The socket holds a powered prosthetic hand on a below-elbow limb, 64 mm across and 68 mm over the elbow's condyles. Measured toward the elbow from the joint with the wrist tube, the limb ends at 19 mm and the condyles lie at 129 mm. The tube has a 70 mm flange, a 50.6 mm bore and eight M2.5 screws on a 62.4 mm circle, and passes on 13 N m from a carried load. Inside lies a band 0.4 mm thick with seventeen electrodes on 3 mm studs, 2.6 mm long: eight pairs round the limb, 10 mm apart and centred at 39 mm, and a reference. Outside go a battery housing (M2 screws at 38 x 13 mm) and, 146° round from it, a decoder housing (M2 at 41.6 x 32.6 mm), both near 48 mm. The decoder's board has two M2 screws of its own, 24 mm apart along the arm and 27 mm across. The leads of both housings run into the tube. The band's tail folds over the brim to a connector of 8 x 15 mm, glued on outside at 9 mm. A 20 mm strap closes it. It is worn on sweating skin; 50 a year, each for another limb.

No two limbs are alike, so the socket is printed in PA12 from each wearer's measurements, with a 3 mm wall.

A straight cup would slip off under load. Toward the elbow the wall is open on top, and its sides form two wings, which widen to a 34 mm radius over the condyles and close to about 26 mm behind them. The strap runs through two keepers and shuts the wings; opened, it lets the limb in. The brim is rounded by 1.2 mm for the skin. The housings' saddles stand out past it over the opening, by up to 18 mm at the decoder and 4 mm at the battery, where sharp edges would lie only 1.5 mm off the skin. So their edges toward the skin are rounded by 1.2 mm too.

A 50 mm spigot centres the tube. The 13 N m pulls the worst flange screw with 13,100/(4 x 31.2) = 105 N, so the screws go into metal inserts. The electrodes' holes are blind and leave 0.8 mm of wall, which keeps sweat inside. At 4 mm deep, two of the battery housing's screw holes would leave only 0.4 mm, too thin to print tight, and sweat could follow the screws to the battery. All four are 3.6 mm deep, which leaves at least 0.8 mm and still takes the 3 mm insert and the screw's 3.4 mm. The decoder board's screw holes are 4 mm deep, and the nearest stays 1.1 mm from an electrode's; at 4.6 mm it would come within 0.6 mm. Flat saddles on the round wall carry the two housings. A closed floor parts the limb from a space for the leads, just behind the tube.

CAD program (CadQuery, mm):

```python
"""Socket. X runs along the forearm toward the hand; the joint with the wrist tube is at x = -114, and the elbow lies toward -X."""

import math
import cadquery as cq

GAP = 0.2  # room beside a printed face
POST_D = 5.4
TUBE_L = 110
TUBE_REAR_D = 54.4
TUBE_WALL = 1.9
FLANGE_D, FLANGE_T, FLANGE_BOLT_R = 70, 4, 31.2
FLANGE_ANGLES = [22.5 + 45 * k for k in range(8)]
SOCKET_ROLL, SOCKET_SHIFT, BRIM_ROLL = 25, 1, 22
SOCKET = cq.Location((0, 0, 0), (1, 0, 0), SOCKET_ROLL)
SOCKET_X = -TUBE_L - FLANGE_T
SOCKET_R, SOCKET_WALL, SOCKET_FLOOR, SOCKET_CUP, SOCKET_BRIM = 35, 3, -131, -142, -165
BRIM = [(SOCKET_BRIM, 26, BRIM_ROLL), (-171, 17, BRIM_ROLL), (-184, 12.5, 18), (-200, 10, 10), (-216, 11, 4), (-232, 19, 0), (-246, 22, 0), (-258, 16, 0), (-264, 2, 0), (-259, -14, 0), (-248, -24, 0), (-243, -40, 0)]
CONDYLES, WING_END = (-243, 34), (-268, 23.5)  # x and inner radius
STRAP_X, STRAP_W, STRAP_T, KEEPER_ANGLES = -208, 20, 1.5, (105, 255)  # the strap shuts the wings, and is opened to get in
BAND_X = -153
BAND_T = 0.4
TAIL_ANGLE = 4
TAIL_X = -127
ELECTRODE_ANGLES, REFERENCE_ANGLE = [22.5 + 45 * k for k in range(8)], 180  # eight pairs, and the body's reference over the ulna
ELECTRODE_D = 7.6
ELECTRODE_STUD = 3
ELECTRODE_PITCH = 10
ELECTRODE_SAG = ELECTRODE_D ** 2 / (8 * (SOCKET_R - SOCKET_WALL - BAND_T))  # a flat head rests on the curved band by its rim
BATTERY_ANGLE = 56
BATTERY_AT = (-160, 12, 36)
BATTERY_FEET = [(x, y) for x in (18, -20) for y in (-1, 12)]
DECODER_BOX, DECODER_AT = (48, 39, 10.6), (-163, 0.5, 34.6)
DECODER_HOLES, DECODER_POST = [(12, -13.5), (-12, 13.5)], 1.4
BOX_CORNER = 3.2
SEAM_ANGLE = 135  # the round wall's faces close on themselves here, clear of the saddles: one laid across the seam can be lost in the joining


def turn(angle, axis=(1, 0, 0)):
    return cq.Location((0, 0, 0), axis, angle)


def pos(x, y, z):
    return cq.Location((x, y, z))


def radial(x, angle, r):
    """A place on the forearm at that angle and radius; its Z points outward, its X along the arm."""
    return turn(-angle) * pos(x, 0, r)


def axial(x, angle=0, r=0, way=1):
    """A place on the forearm whose Z points toward the hand (way 1) or the elbow (way -1)."""
    return radial(x, angle, r) * turn(90 * way, (0, 1, 0))


def rod(d, length, place, start=0):
    """A round bar along the Z of a place."""
    return cq.Solid.makeCylinder(d / 2, length).moved(place * pos(0, 0, start))


def block(x0, x1, y0, y1, z0, z1, place):
    return cq.Solid.makeBox(x1 - x0, y1 - y0, z1 - z0).moved(place * pos(x0, y0, z0))


def group(shapes):
    """Several shapes on one workplane, to be joined or cut together."""
    return cq.Workplane().newObject(list(shapes))


def turned(profile, axis="Z"):
    """A solid of revolution from (diameter, position along the axis)."""
    points = [(d / 2, s) if axis == "Z" else (s, d / 2) for d, s in profile]
    end = (0, 1) if axis == "Z" else (1, 0)
    return cq.Workplane("XZ").polyline(points).close().revolve(360, (0, 0), end).val()


BATTERY = SOCKET * turn(-BATTERY_ANGLE) * pos(*BATTERY_AT)
DECODER = SOCKET * turn(90) * pos(*DECODER_AT)
LIMB = SOCKET * pos(0, SOCKET_SHIFT, 0)


def tray(length, width, height, corner, place, start):
    """A box with round upright edges that stands on a place."""
    box = cq.Workplane("XY").box(length, width, height, centered=(True, True, False)).edges("|Z").fillet(corner)
    return box.val().moved(place * pos(0, 0, start))


TUBE_BORE = TUBE_REAR_D - 2 * TUBE_WALL


def ring(bore, outside, width, edge=0.3):
    return turned([(bore + 2 * edge, 0), (outside - 2 * edge, 0), (outside, edge), (outside, width - edge), (outside - 2 * edge, width), (bore + 2 * edge, width), (bore, width - edge), (bore, edge)])


def corners(box):
    return [(sx * (box[0] / 2 - BOX_CORNER), sy * (box[1] / 2 - BOX_CORNER)) for sx in (1, -1) for sy in (1, -1)]


def electrode_places():
    spots = [(BAND_X + side * ELECTRODE_PITCH / 2, angle) for angle in ELECTRODE_ANGLES for side in (1, -1)] + [(BAND_X, REFERENCE_ANGLE)]
    return [LIMB * radial(*spot, SOCKET_R - SOCKET_WALL - BAND_T - ELECTRODE_SAG) * turn(180) for spot in spots]


CONNECTOR = LIMB * radial(TAIL_X + 4, TAIL_ANGLE, SOCKET_R + GAP)


def brim_line(y):
    """The trim line, and all that lies behind it, at one side of the socket."""
    points = [cq.Vector(x, y, z + y * math.tan(math.radians(roll))) for x, z, roll in BRIM]
    brim = cq.Edge.makeSpline(points, tangents=[cq.Vector(0, 0, -12)] * 2, parameters=list(range(len(points))), scale=False)
    behind = cq.Wire.makePolygon([points[-1], cq.Vector(-280, y, points[-1].z), cq.Vector(-280, y, 50), cq.Vector(SOCKET_BRIM, y, 50), points[0]])
    return cq.Wire.assembleEdges([brim, *behind.Edges()])


def hoop(r, thickness, width):
    """A ring round the limb where the strap lies."""
    return ring(2 * r, 2 * (r + thickness), width).moved(axial(STRAP_X - width / 2))


def socket_shell():
    """The wall round the limb, with its rounded brim and the strap's two keepers."""
    waist = (STRAP_X - STRAP_W / 2 - 4, SOCKET_R - SOCKET_WALL)
    inner, outer = [[(x, r + wall) for x, r in (waist, CONDYLES, WING_END)] for wall in (0, SOCKET_WALL)]
    tangents = [(-1, 0), (-1, -0.5)]
    behind = cq.Solid.makeLoft([brim_line(y) for y in (-40, 40)], True)

    def on_brim(edge):
        middle = cq.Vertex.makeVertex(*edge.positionAt(0.5).toTuple())
        return edge.Length() > 2 * SOCKET_WALL and behind.distance(middle) < 0.01

    shell = (
        cq.Workplane("XY")
        .spline(inner, tangents=tangents)
        .lineTo(*outer[-1])
        .moveTo(*inner[0])
        .lineTo(SOCKET_CUP, waist[1])
        .lineTo(SOCKET_CUP, SOCKET_R)
        .lineTo(*outer[0])
        .spline(outer, tangents=tangents)
        .wire()
        .revolve(360, (0, 0), (1, 0))
        .rotate((0, 0, 0), (1, 0, 0), 90 - SEAM_ANGLE)
        .cut(behind)
    )
    shell = shell.edges().filter(on_brim).fillet(1.2)
    keepers = cq.Workplane(obj=hoop(SOCKET_R - 1, STRAP_T + 3.4, STRAP_W + 6)).cut(hoop(SOCKET_R - 2, STRAP_T + 2.6, STRAP_W + 1))
    for angle in KEEPER_ANGLES:
        shell = shell.union(keepers.intersect(cq.Workplane(obj=block(-20, 20, -3, 3, -5, 8, radial(STRAP_X, angle, SOCKET_R)))))
    return shell.val()


def saddle_on_limb(form):
    """A form that stands on the socket, hollowed round the limb."""
    return cq.Workplane(obj=form).cut(rod(2 * SOCKET_R - SOCKET_WALL, SOCKET_X - STRAP_X, LIMB * axial(STRAP_X)))


def housing_saddle(form):
    """A housing's saddle, hollowed round the limb. It stands out past the brim, so its edges toward the skin are rounded too."""
    return saddle_on_limb(form).faces("%CYLINDER").sort(lambda face: face.Area()).last().edges().fillet(1.2)


d, inner, flange_end = 2 * SOCKET_R, 2 * (SOCKET_R - SOCKET_WALL), SOCKET_X - 5
socket = (
    cq.Workplane(obj=socket_shell().moved(LIMB))
    .union(cq.Workplane(obj=turned([(0, flange_end), (d - 3, flange_end), (d, flange_end - 2), (d, SOCKET_CUP), (0, SOCKET_CUP)], "X").moved(LIMB * turn(-SEAM_ANGLE))))
    .union(cq.Workplane(obj=turned([(0, SOCKET_X + 2), (TUBE_BORE - 1.4, SOCKET_X + 2), (TUBE_BORE - 3 * GAP, SOCKET_X + 1.5), (TUBE_BORE - 3 * GAP, SOCKET_X), (FLANGE_D - 1, SOCKET_X), (FLANGE_D, SOCKET_X - 0.5),
                                    (FLANGE_D, flange_end), (0, flange_end)], "X")))
)
# Saddles for the two housings and the band's connector
socket = socket.union(housing_saddle(tray(60, 27, 10, 3, BATTERY * pos(5, -5, 0), -10)))
socket = socket.union(housing_saddle(tray(*DECODER_BOX[:2], 10, BOX_CORNER, DECODER, -10)))
saddles = [tray(7.6, 16, 2, 1, CONNECTOR, -2),
           *[rod(8, 15, BATTERY * pos(x, y, -15)) for x, y in BATTERY_FEET[1::2]]]
for saddle in saddles:
    socket = socket.union(saddle_on_limb(saddle))
socket = socket.union(group(rod(POST_D, DECODER_POST, DECODER * pos(x, y, 0)) for x, y in DECODER_HOLES))
# The limb's room, and the room for the leads in front of its floor
socket = (
    socket.cut(turned([(0, SOCKET_FLOOR - 2.4), (inner - 20, SOCKET_FLOOR - 2.4), (inner - 6, SOCKET_FLOOR - 5), (inner, SOCKET_CUP), (0, SOCKET_CUP)], "X").moved(LIMB))
    .cut(group([rod(TUBE_BORE - 4, 10, axial(flange_end - 1)), rod(inner - 2, flange_end - 1 - SOCKET_FLOOR, LIMB * axial(SOCKET_FLOOR))]))
    .cut(group(rod(3.5, 5.4, axial(SOCKET_X, angle, FLANGE_BOLT_R, -1)) for angle in FLANGE_ANGLES))
    .cut(group(rod(ELECTRODE_STUD + 0.3, 3, place, -2.8) for place in electrode_places()))
    .cut(group(rod(3, 3.6, BATTERY * pos(x, y, -3.6)) for x, y in BATTERY_FEET))
    .cut(group(rod(3, 4, DECODER * pos(x, y, -4)) for x, y in corners(DECODER_BOX)))
    .cut(group(rod(3, 4, DECODER * pos(x, y, DECODER_POST - 4)) for x, y in DECODER_HOLES))
    .cut(group([rod(4.6, 10, BATTERY * pos(32, -2, -9)), rod(5, 8, LIMB * radial(-124, -90, 29))]))
)

result = socket
```
